A plastic cap closes the electronics end of a robot's wrist housing, and the seam between them must keep out dust and splashing water. The housing there is a round shell, 64 mm outside and about 59 mm inside, cut off at a slant of 11°. Over this rim the cap leaves a space 2 mm high, from a radius of about 30 mm to radius 32.8 mm, both measured square to the housing's axis. Further in, the cap is hollow and presses on nothing. Three small screws pull the cap down onto fixed posts, so the space never closes further, and their force should stay low. Technicians open the cap for repairs, and the seal should then stay on the housing. Each robot has three of these seams, or 7,500 a year.

Soft foam suits a plastic cap on three screws: it follows an uneven seam at low force. I use closed-cell EPDM, 3 mm thick, which the 2 mm space squeezes by a third. One side is self-adhesive and stays on the housing.

A round shell cut at 11° has an elliptical rim, so the gasket is an ellipse too. Its long axis is the short one divided by cos 11°. That gives 64.8 by 63.6 mm outside and 58.6 by 57.5 mm inside.

Seen along the housing, the band runs from radius 28.75 to 31.8 mm. It covers the shell's 2.5 mm wall up to 0.2 mm from the outer edge and fits under the cap, which squeezes the band's outer 1.8 mm or so. That strip makes the seal; the rest of the foam stands free in the hollow of the cap.

The shape is flat with square edges, so a steel-rule die cuts it from sheet in one stroke.

The part in FreeCAD (millimetres):

```python
"""Wrist gasket."""

import math
import FreeCAD as App
import Part
from FreeCAD import Vector

GASKET = 3
GASKET_WIDTH = 3


class JointSize:
    """One size of joint."""

    def __init__(self, name, d, rim_slant):
        self.name = name
        self.d = d
        self.rim_slant = rim_slant
        self.r = self.d / 2


WRIST = JointSize("Wrist", d=64, rim_slant=11)


def gasket_ellipses(j):
    """Half axes of a gasket's outer and inner edge."""
    return [(r / math.cos(math.radians(j.rim_slant)), r) for r in (j.r - 0.2, j.r - 0.25 - GASKET_WIDTH)]


def elliptic_cylinder(major, minor, height):
    edge = Part.Ellipse(Vector(0, 0, 0), major, minor).toShape()
    return Part.Face(Part.Wire([edge])).extrude(Vector(0, 0, height))


j = WRIST

outer, inner = gasket_ellipses(j)
part = elliptic_cylinder(*outer, GASKET).cut(elliptic_cylinder(*inner, GASKET))

result = part
Part.show(result)
```
